- One of two rods that lift a vacuum valve's gate by 53 mm; 800 a year.
- Datum: the lower end, with the valve shut.
- Piston: fits over the lowest 5.5 mm, bore 15.98 mm, held by an axial M6 screw.
- Guides: 16 mm bores, at 19.5 to 34.5 mm and 122.5 to 137.5 mm. A rod seal is pushed on over the lower end.
- Yoke: M6 cross screw from the front at 103.5 mm.
- Bellows collar: bore 15.54 mm, 4 mm high, underside at 227.5 mm, welded vacuum-tight. The bellows below it is 17 mm inside.
- Gate: a tongue 5 mm thick, 1 mm forward of the axis, foot at 240 mm. An M6 screw clamps it at 246 mm; metal closes over it at 252.3 mm.
- Load: 804 N thrust at 6 bar. At opening, 21.5 N sideways at 286.5 mm.
- Air and PFPE grease below the collar, high vacuum above; the top is baked at 120 °C.

Sideways stiffness matters more than thrust here, because the gate hangs far above the upper guide. 17-4PH is stiff, strong and weldable. The rod is turned, milled, then ground to 15.95 mm, which leaves 0.05 mm nominal play in the guides. With 21.5 N on a 156.5 mm overhang and 103 mm between guide middles, it bends 21.5 × 156.5² × 259.5 / (3 × 196,000 × 3,177) = 0.07 mm.

Above 227.5 mm the rod drops to 15.5 mm. The collar's bore cannot pass that step, so the collar cannot slide down the stem.

The top is a fork with a 5.05 mm slot. A 1 mm slit runs 7 mm deeper, so the screw can pinch the tongue. The slit ends 1.5 mm above the collar and cannot open the weld to air. Setting the slot 1 mm forward leaves about 6 mm of thread in the rear prong. That hole goes right through, so it traps no gas.

The lower end tapers to 14.5 mm over 2 mm to spread the rod seal gently.

CAD program (build123d, mm):

```python
"""Stem."""

from build123d import *

BODY_FOOT = -100
STROKE = 53
LUG_FOOT = -46.5
LUG_HOLE_Z = -40.5
TONGUE_T = 5
TONGUE_Y = -1  # leaves the fork's rear prong a diameter of thread
BONNET_H = 16
HOUSING_H = 253
STEM_D, STEM_L, STEM_HEAD_D = 15.95, 252, 15.5  # the collar stands on the step under the head
FORK_W, FORK_FLAT_Y, FORK_SLIT, FORK_SLIT_L = TONGUE_T + 0.05, -6.5, 1, 19
BELLOWS_L = 88
END_RING_H = 3.5
CUP_DROP = 34.5
PISTON_H = 16
PILOT_DEPTH = 5.5
CAP_H = 11.25
CAP_Z = 5.75
BUMPER_T = 3
BUMPER_SINK = 1
YOKE_Z = 186
BODY_Z = HOUSING_H + BONNET_H - BODY_FOOT
BUMPER_Z = CAP_Z + CAP_H - BUMPER_SINK
PISTON_Z = BUMPER_Z + BUMPER_T + STROKE
STEM_Z = PISTON_Z + PISTON_H - PILOT_DEPTH
FORK_Z = BODY_Z + LUG_FOOT - STEM_Z
STEM_HOLES = (YOKE_Z - STEM_Z, BODY_Z + LUG_HOLE_Z - STEM_Z)
BELLOWS_Z = HOUSING_H - CUP_DROP + END_RING_H
COLLAR_Z = BELLOWS_Z + BELLOWS_L
PITCH = {3: 0.5, 4: 0.7, 5: 0.8, 6: 1, 8: 1.25}
CLEAR = {3: 3.4, 4: 4.5, 5: 5.5, 6: 6.6}
STEM_TAP = (6, 13)
DOWN = (Align.CENTER, Align.CENTER, Align.MAX)


def front(x, y, z):
    return Location((x, y, z), (90, 0, 0))


def back(x, y, z):
    return Location((x, y, z), (-90, 0, 0))


def below(x, y, z):
    return Location((x, y, z), (180, 0, 0))


def holes(places, d, depth):
    with Locations(*places):
        Cylinder(d / 2, depth, align=DOWN, mode=Mode.SUBTRACT)


def tapped(places, d, length):
    holes(places, d, length)
    holes(places, d - PITCH[d], length + 2 * PITCH[d])


def turned(profile, grooves=()):
    """A round piece from its (diameter, z) corners, less outside grooves (root, start, width)."""
    with BuildPart() as piece:
        with BuildSketch(Plane.XZ):
            with BuildLine():
                Polyline([(d / 2, z) for d, z in profile], close=True)
            make_face()
            for root, start, width in grooves:
                with Locations((root / 2, start)):
                    Rectangle(root, width, align=Align.MIN, mode=Mode.SUBTRACT)
        revolve(axis=Axis.Z)
    return piece.part


STEM_FOOT = [(14.5, 0), (STEM_D, 2)]
STEM_HEAD = [(STEM_HEAD_D - 1.6, STEM_L), (STEM_HEAD_D, STEM_L - 0.8), (STEM_HEAD_D, COLLAR_Z - STEM_Z)]

with BuildPart() as stem:
    add(turned([(0, 0), *STEM_FOOT, (STEM_D, COLLAR_Z - STEM_Z), *STEM_HEAD[::-1], (0, STEM_L)]))
    tapped([below(0, 0, 0)], *STEM_TAP)
    with Locations((0, TONGUE_Y, STEM_L)):
        Box(STEM_D, FORK_W, STEM_L - FORK_Z, align=DOWN, mode=Mode.SUBTRACT)
        Box(2 * STEM_D, FORK_SLIT, FORK_SLIT_L, align=DOWN, mode=Mode.SUBTRACT)  # lets the fork pinch the gate
    with Locations((0, FORK_FLAT_Y, FORK_Z)):
        Box(STEM_D, STEM_D, STEM_D, align=(Align.CENTER, Align.MAX, Align.MIN), mode=Mode.SUBTRACT)
    holes([front(0, -STEM_D, z) for z in STEM_HOLES], 6, 2 * STEM_D)
    holes([back(0, 0, STEM_HOLES[1])], CLEAR[6], STEM_D)

result = stem.part
```
